- Two of these strips hold back a jammed carrier in locking pliers: 100,000 a year.
- Datum: the axis of a fixed 4 mm cross pin from which both hang; x to the rear.
- Each lies between a wedge and the side of the carrier's window, tilted 5.5° to the tool's middle plane. The window is 5 mm high with 1 mm corner radii and 17.2 mm long.
- The window's front edge travels from x = 5.0 to 20.4. As it goes back, the strips slide about 1.5 mm inward along the pin. At the far end their inner faces are only 0.13 mm from the middle plane at the pin, and closer ahead of it.
- The frame's back lies 5.8 mm above the pin.
- Pull: up to 2,600 N each, with the faces squeezed by 15.7 kN.
- The wedge side must stay dry.

A thin part in heavy tension, at 100,000 a year, suggests blanked spring steel strip. The flat of the window between its corner radii is 3 mm high, so the strip is 3 mm wide. At 1.5 mm thick it sees 2,600/4.5 = 580 MPa; at 1 mm it would see 870.

The eye has a 4.7 mm radius, which fits under the frame's back. It narrows to the strip by x = 5.8, with a 2 mm radius in the neck. The eye is the most stressed place, near its limit by estimate, and should be tested.

Its 4.03 mm hole is reamed 5.5° askew so that it sits square on the pin and slides along it. The nose is bevelled on the inner face. Without that, the two noses would cross the middle plane by about 0.4 mm each on the thickest work.

Reaching 34.2 mm behind the pin, the strip still fills 13.6 mm of the window at the far end. It is blackened without oil.

The part in CadQuery (millimetres):

```python
"""Separator."""

from math import cos, radians, sin, sqrt, tan
import cadquery as cq

WEDGE_ANGLE = 11
WINDOW_FLOOR = 10
WINDOW_ROOF = 15
WINDOW_CORNER = 1
WINDOW_HIGH = WINDOW_ROOF - WINDOW_FLOOR
SEPARATOR_SHEET, SEPARATOR_LENGTH, SEPARATOR_EYE, SEPARATOR_NECK = 1.5, 34.2, 4.7, (50, 2)  # the neck's angle and radius
SEPARATOR_NOSE, SEPARATOR_BEVEL = 5.7, 0.45  # ahead of the pin; ground off its inner face, so that the two noses clear on the thickest work
SEPARATOR_HALF = WINDOW_HIGH / 2 - WINDOW_CORNER
ANCHOR_FITS = {"track": 3.98, "separator": 4.03, "handle": 4.3}  # holes for the pin in three parts; only the separator's, a sliding fit, is cut here


def separator_outline():
    eye, (angle, radius) = SEPARATOR_EYE, SEPARATOR_NECK
    slope, corner = radians(angle), 0.8
    shoulder = eye * tan(slope / 2)
    neck = shoulder + (eye - SEPARATOR_HALF) / tan(slope)
    run = radius * tan(slope / 2)
    nose = eye - SEPARATOR_NOSE  # centre of the nose's arc
    return (
        cq.Workplane("XY")
        .moveTo(-SEPARATOR_NOSE, 0)
        .threePointArc((nose - eye / sqrt(2), eye / sqrt(2)), (nose, eye))
        .lineTo(0, eye)
        .tangentArcPoint((eye * sin(slope), eye * cos(slope)), relative=False)
        .lineTo(neck - run * cos(slope), SEPARATOR_HALF + run * sin(slope))
        .tangentArcPoint((neck + run, SEPARATOR_HALF), relative=False)
        .lineTo(SEPARATOR_LENGTH - corner, SEPARATOR_HALF)
        .tangentArcPoint((SEPARATOR_LENGTH, SEPARATOR_HALF - corner), relative=False)
        .lineTo(SEPARATOR_LENGTH, 0)
        .mirrorX()
    )


def tilted(origin):
    """A workplane leaning by half the wedge angle."""
    lean = radians(WEDGE_ANGLE / 2)
    return cq.Workplane(cq.Plane(origin, (cos(lean), 0, -sin(lean)), (sin(lean), 0, cos(lean))))


bevel = tilted((-SEPARATOR_NOSE, 0, SEPARATOR_BEVEL - SEPARATOR_SHEET / 2)).rect(20, 20).extrude(-5)
pin = tilted((0, 0, 0)).circle(ANCHOR_FITS["separator"] / 2).extrude(2, both=True)

result = separator_outline().extrude(SEPARATOR_SHEET / 2, both=True).cut(bevel).cut(pin)
```
